A welding robot's base has a wiring box, closed at the rear by a flat steel panel that carries the sockets. This part seals the joint.

- Datum: middle of the box's width, at floor level; x sideways, z up, in mm.
- The panel is 4 mm thick and covers x −106 to 106, z 18 to 170, with 6 mm corner radii.
- The window in the box covers x −88 to 88, z 34 to 152, with 10 mm corner radii. It must stay open for wiring.
- Eight M5 screws pass through the joint: at x ±97 with z 27, 94 and 161, and at x 0 with z 27 and 161.
- With the screws tight, the panel stands 1.2 mm off the milled face of the box.
- Dust, weld spatter outside, and splashes: IP54.
- The panel comes off for service.
- 400 a year.

The joint is flat and the gap is given, so a sheet of rubber does the work. I die-cut it from EPDM, which stands damp and ageing; the metal panel keeps spatter off all but its edge.

The sheet is 1.5 mm thick. Closing it to 1.2 mm squeezes it by 20%, enough to take up small errors in both faces over the 97 mm between screws.

The outside follows the panel, 212 × 152 mm, and the opening follows the window, 176 × 118 mm. That uses the whole land, 16 to 18 mm wide. The holes are 5.5 mm, so the M5 screws pass freely and also hold the gasket in place during fitting. The narrowest rubber is inside the bottom row of holes: 34 − 27 − 2.75 = 4.25 mm, which still closes the path from a screw hole to the window.

The part in build123d (millimetres):

```python
"""Panel gasket, drawn lying flat: x is the brief's x, y is the brief's z (height above the floor), and z is the thickness, from 0."""

import math
from collections import namedtuple
from build123d import *

Round = namedtuple("Round", "u v r")  # in an outline: an arc about this centre; (u, v, r) is a corner with that radius


def polar(r, angle, centre=(0, 0)):
    return (centre[0] + r * math.cos(math.radians(angle)), centre[1] + r * math.sin(math.radians(angle)))


def grid(us, vs):
    return [(u, v) for u in us for v in vs]


def rect(u0, u1, v0, v1, r=0):
    return [(u0, v0, r), (u1, v0, r), (u1, v1, r), (u0, v1, r)]


CLEAR = {3: 3.4, 4: 4.5, 5: 5.5, 6: 6.6, 8: 9, 10: 11, 12: 13.5}  # ISO 273 medium
GASKET = 1.5
THIN_GASKET = 0.5
BOX_WINDOW = rect(-88, 88, 34, 152, 10)
LID, LID_WINDOW, LID_SCREWS = rect(-64, 64, 164, 220, 5), rect(-48, 48, 175, 208, 8), grid((-57, 0, 57), (169.5, 214))
PANEL = rect(-106, 106, 18, 170, 6)
PANEL_SCREWS = grid((-97, 97), (27, 94, 161)) + grid((0,), (27, 161))
ARM_COVER, ARM_WINDOW, ARM_COVER_SCREWS = rect(-38, 50, 296, 446, 8), rect(-20, 32, 314, 428, 14), grid((-30, 42), (305, 371, 437))
ELBOW_COVER_ARC = Round(4, 214, 96)
ELBOW_COVER, ELBOW_RIM = [(153, 69, 8), (153, 132, 8), (143, 142, 4), (143, 186, 12), ELBOW_COVER_ARC, (5, 112, 6), (5, 69, 8)], 10
ELBOW_COVER_SCREWS = [(147, 75), (147, 128), (138, 184), (106, 229), (73, 273), (12, 305), (-54, 284), (-86, 226), (-76, 171), (-34, 131), (11, 75), (78, 74), (112, 74)]
BOX_COVER = rect(-200, -96, 162, 289, 6)
BOX_OPENING = rect(-184, -106, 178, 273, 12)
BOX_COVER_SCREWS = grid((-192, -104), (170, 281))
NOSE_R = 68
HUMP_REAR = 510
HUMP_TOP, BEAM_TOP = [(HUMP_REAR, 143, 12), (420, 146, 500), (330, 140, 300)], (215, 123, 200)
SIDE = [Round(0, 0, NOSE_R), (110, -40, 100), (248, -19, 40), (280, -22, 40), (400, -55, 100), (HUMP_REAR, -60, 20), *HUMP_TOP, BEAM_TOP]
COVER_SCREWS = [polar(61, 135), polar(61, 225), (70, 77), (190, 108), (290, 127), (388, 137), (502, 36), (498, -49), (395, -45), (290, -17), (190, -20), (70, -42)]
COVER_DOWELS = [(130, -27), (340, 132)]
COVER_DOWEL = 6


def spot(axis, level, p=(0, 0)):
    """The point (u, v) of the plane square to an axis: u, v are y, z for X; x, z for Y; x, y for Z."""
    return Vector({"X": (level, p[0], p[1]), "Y": (p[0], level, p[1]), "Z": (p[0], p[1], level)}[axis[-1]])


def unit(way):
    return spot(way, -1 if way[0] == "-" else 1)


def corners(points, inset=0):
    """An outline as (start, middle or None, end) of each corner's arc, anticlockwise."""
    if sum(a[0] * b[1] - a[1] * b[0] for a, b in zip(points, points[1:] + points[:1])) < 0:
        points = points[::-1]
    lines = []
    for a, b in zip(points, points[1:] + points[:1]):
        ra, rb = (p.r if isinstance(p, Round) else 0 for p in (a, b))
        span = complex(b[0] - a[0], b[1] - a[1])
        lean = -math.asin((rb - ra) / abs(span))
        along = span / abs(span) * complex(math.cos(lean), math.sin(lean))
        lines.append((complex(a[0], a[1]) - 1j * along * (ra - inset), along))
    arcs = []
    for p, (p0, d0), (p1, d1) in zip(points, lines[-1:] + lines[:-1], lines):
        bend = math.atan2((d1 / d0).imag, (d1 / d0).real)
        if isinstance(p, Round):
            centre, r, bend = complex(p.u, p.v), p.r - inset, bend % math.tau
        else:
            tip = p0 + d0 * ((p1 - p0) / d1).imag / (d0 / d1).imag
            if len(p) < 3 or not p[2]:
                arcs.append((tip, None, tip))
                continue
            r = max(p[2] - inset, min(p[2], 3)) if bend > 0 else -p[2] - inset
            centre = tip - d0 * r * math.tan(bend / 2) + 1j * d0 * r
        arcs.append(tuple(centre - 1j * r * d0 * complex(math.cos(t), math.sin(t)) for t in (0, bend / 2, bend)))
    return arcs


def sketch(points, place, inset=0):
    arcs, edges = corners(points, inset), []
    at = lambda c: place((c.real, c.imag))
    for (a, middle, b), following in zip(arcs, arcs[1:] + arcs[:1]):
        if middle is not None:
            edges.append(Edge.make_three_point_arc(at(a), at(middle), at(b)))
        if abs(following[0] - b) > 1e-6:
            edges.append(Edge.make_line(at(b), at(following[0])))
    return Face(Wire(edges))


def prism(axis, points, start, end, inset=0, edge=(0, 0)):
    """An outline extruded along an axis; edge: the fillets at its start and its end."""
    face = sketch(points, lambda p: spot(axis, start, p), inset)
    solid = extrude(face, abs(end - start), spot(axis, end - start).normalized(), mode=Mode.PRIVATE).solid()
    for level, r in zip((start, end), edge):
        if r:
            solid = solid.fillet(r, [e for e in solid.edges() if all(abs((e @ t).dot(unit(axis)) - level) < 1e-4 for t in (0, 0.5, 1))])
    return solid


Gasket = namedtuple("Gasket", "outline opening inset hole screws thick", defaults=(GASKET,))
GASKETS = {
    "Panel gasket": Gasket(PANEL, BOX_WINDOW, 0, CLEAR[5], PANEL_SCREWS), "Lid gasket": Gasket(LID, LID_WINDOW, 0, CLEAR[4], LID_SCREWS), "Arm gasket": Gasket(ARM_COVER, ARM_WINDOW, 0, CLEAR[5], ARM_COVER_SCREWS),
    "Elbow gasket": Gasket(ELBOW_COVER, ELBOW_COVER, ELBOW_RIM + 2, CLEAR[4], ELBOW_COVER_SCREWS), "Box gasket": Gasket(BOX_COVER, BOX_OPENING, 0, CLEAR[4], BOX_COVER_SCREWS),
    "Forearm gasket": Gasket(SIDE, SIDE, 14.5, COVER_DOWEL, COVER_SCREWS + COVER_DOWELS, THIN_GASKET),
}
g = GASKETS["Panel gasket"]

with BuildPart() as p:
    add(prism("Z", g.outline, 0, g.thick))
    add(prism("Z", g.opening, 0, g.thick, g.inset), mode=Mode.SUBTRACT)
    with Locations(*[(*at, g.thick) for at in g.screws]):
        Hole(g.hole / 2)

result = p.part
```
